This part is the base of a small indoor robot, 2,000 a year. It carries the battery, both rear drives, the posts of an upper deck and the hinge of the front axle. Datum: robot centre, x right, y forward.

- Posts, M3: (±84, 29) and (±68, −111).
- Rear drives, from below, M3: x = ±37 and ±61, y = −67.5 and −94.5.
- Hinge housing, from below, M4: x = ±26 and ±54, y = 19.5 and 28.5. It starts at y = 14.5.
- Battery on top, 112 × 70 × 20 mm, centred at (0, −23), to be held by 12 mm straps: two across the short way at x = ±42, one the long way at y = −30.
- Motor leads pass at (0, −81) through a grommet for a 24 × 12 mm slot in 2 mm sheet.

The part must end at y = 36: the rocking front begins at y = 38 and needs the gap. The rear wheels reach its height between y = −96 and −66, outside x = ±78.8. The front axle pushes up with 44 N at y = 81, through the housing, while the two front posts together press down with 42 N.

Everything bolts to one plane, so a flat sheet does the job. I use 5052-H32, laser cut and powder coated: at 2,000 a year the hole pattern needs no tool and can still change.

The grommet fixes 2 mm. Along the robot, the worst bending lies at the rear strap slots, y = −60. The moment is 44 × 141 − 42 × 89 = 2,470 N mm. The sheet is about 154 mm wide there, less two 17 mm slots, so the stress is 2,470 / 80 = 31 MPa against a yield of 193 MPa.

The straps pass through 17 × 3.5 mm slots that start at the battery's edges, so they pull straight down and hold it in both directions. Screw holes are 3.4 mm for M3 and 4.5 mm for M4.

Beside the wheels the edge stays within 77 mm of the centre line. Ahead of them the sheet widens to about 90 mm, to put material round the front posts. Six spare M3 holes lie near the tail.

The model, in CadQuery:

```python
"""Lower deck."""

import cadquery as cq

SIDES = (-1, 1)
CLEAR = {2.5: 2.9, 3: 3.4, 4: 4.5}  # clearance holes


def both(*points):
    """Each point, left and right of the centre line."""
    return [(side * x, y) for x, y in points for side in SIDES]


WHEELBASE = 162
DECK_T = 2
DECK_HALF = [(0, -117, 30), (59, -125, 3), (77, -116, 2), (76, -62, 150), (90, 16, 60), (91, 44, 2), (75, 56, 14), (75, 104, 2), (46, 130, 3)]
SEAM_Y, SEAM_GAP, SEAM_R = 37, 2, 1
PILLARS = both((84, 29), (68, -111))
LOWER_HOLES = both((12, -113), (49, -114), (24, -100))
LINED_SLOT = (24, 12)  # for the motor leads' grommet
MOTOR_X = 70  # the gearbox's face
BRACKET_HOLES = both((13.5, 9), (13.5, 33))  # across, and back from the gearbox's face
BLOCK_L = 120  # the hinge housing is long enough to stiffen the deck across
HOUSING = (BLOCK_L, 25, 19)  # across, high, along the pivot
FLANGE_T = 1.5
COLLAR_L = 3.5
CHEEK_Y = SEAM_Y + 1.5  # rear face of the rocking front's hinge block
HOUSING_Y = CHEEK_Y - COLLAR_L - FLANGE_T - HOUSING[2]
BLOCK_SCREW_X = (26, 54)
HOUSING_SCREWS = both(*[(x, along) for x in BLOCK_SCREW_X for along in (5, HOUSING[2] - 5)])
BATTERY = (112, 70, 20)
BATTERY_X = 0
BATTERY_Y = -23
STRAP_PITCH = 84
STRAP_SLOT = (17, 3.5)
STRAP_X = [BATTERY_X + side * STRAP_PITCH / 2 for side in SIDES]
LONG_STRAP_Y = BATTERY_Y - 7  # round the pack's ends, between its leads


def bracket_screws(end):
    """Where the two motor brackets of one axle are screwed to their plate."""
    return both(*[(MOTOR_X - back, end * WHEELBASE / 2 + across) for across, back in BRACKET_HOLES])


def deck_plate():
    """The plate behind the seam, without its holes."""
    corners = DECK_HALF + [(-x, y, r) for x, y, r in DECK_HALF[:0:-1]]
    plate = cq.Workplane("XY").polyline([(x, y) for x, y, _ in corners]).close().extrude(DECK_T)
    for x, y, r in corners:
        plate = plate.edges("|Z").edges(cq.selectors.NearestToPointSelector((x, y, DECK_T / 2))).fillet(r)
    ahead = (
        cq.Workplane("XY", origin=(0, SEAM_Y - SEAM_GAP / 2, 0))
        .box(200, 200, DECK_T, centered=(True, False, False))
    )
    return plate.cut(ahead).edges("|Z and >Y").fillet(SEAM_R)


result = (
    deck_plate()
    .pushPoints(PILLARS + bracket_screws(-1) + LOWER_HOLES)
    .circle(CLEAR[3] / 2)
    .cutBlind(DECK_T)
    .pushPoints([(x, HOUSING_Y + y) for x, y in HOUSING_SCREWS])
    .circle(CLEAR[4] / 2)
    .cutBlind(DECK_T)
    .pushPoints([(0, -WHEELBASE / 2)])
    .slot2D(*LINED_SLOT)
    .cutBlind(DECK_T)
    .pushPoints([(x, BATTERY_Y + side * (BATTERY[1] + STRAP_SLOT[1]) / 2) for x in STRAP_X for side in SIDES])
    .slot2D(*STRAP_SLOT)
    .cutBlind(DECK_T)
    .pushPoints([(BATTERY_X + side * (BATTERY[0] + STRAP_SLOT[1]) / 2, LONG_STRAP_Y) for side in SIDES])
    .slot2D(*STRAP_SLOT, angle=90)
    .cutBlind(DECK_T)
)
```
